In an exchangeable pipetting tool, a small spindle must be turned by a flat blade that comes down from the robot's head at any angle. Heights are from the top face of the spindle's ball bearing, whose inner ring is 5.2 mm across outside and whose outer ring starts at 5.7: the spindle, 2.97 mm in diameter, ends at 4.5 mm; the blade, 9.5 mm wide and 1.8 thick, ends at 5.3 mm and can give way upward by 4 mm until it finds its place. A sensing pin rises alongside, leaving a free radius of 6 mm. The motor gives 0.095 N m at most, and lost motion shows up as a dosing error. Yearly need: 900.

The blade may land across the part, so the top must be a surface it can turn on and then drop into. A turned disc with one milled slot gives this.

The slot is 2 mm wide for the 1.8 mm blade and runs right across, 4 mm deep. The blade's tip stays 0.3 mm off its floor. The top lies at 9 mm, so a blade that misses the slot lifts 3.7 mm, within its 4.

The body is 9.5 mm across, as wide as the blade, which keeps angular play low and clears the sensing pin by 1.25 mm. The top edge is bevelled.

Underneath, a boss 5 mm across and 0.5 high touches only the bearing's inner ring. One M2 set screw holds the part on the spindle. At full torque the screw must hold 0.095 / 0.0015 = 63 N at the surface, which is to be tested. Stainless 303 turns easily and is passivated.

The part in CadQuery (millimetres):

```python
"""Driver. The top face of the spindle's bearing, from which the brief gives heights, lies at z = 37."""

import cadquery as cq

LUG_Z = (31, 37)
BLADE_D = 9.5
DRIVER_Z = (LUG_Z[1], 46)
DRIVER_SLOT = (2, 42)
DRIVER = [
    (1.5, DRIVER_Z[0]),
    (2.5, DRIVER_Z[0]),
    (2.5, DRIVER_Z[0] + 0.5),
    (BLADE_D / 2, DRIVER_Z[0] + 0.5),
    (BLADE_D / 2, DRIVER_Z[1] - 2.5),
    (BLADE_D / 2 - 1.5, DRIVER_Z[1]),
    (1.5, DRIVER_Z[1]),
]
DRIVER_SCREWS = (0, 4.5, 39.7)

driver = cq.Workplane("XZ").polyline(DRIVER).close().revolve(360, (0, 0, 0), (0, 1, 0))

slot = (
    cq.Workplane("XY", origin=(0, 0, DRIVER_SLOT[1]))
    .rect(2 * BLADE_D, DRIVER_SLOT[0])
    .extrude(DRIVER_Z[1] - DRIVER_SLOT[1])
)
bore = (
    cq.Workplane("XZ", origin=DRIVER_SCREWS)
    .workplane(offset=-1)
    .circle(2 / 2)
    .extrude(4 + 1)
)

result = driver.cut(slot).cut(bore)
```
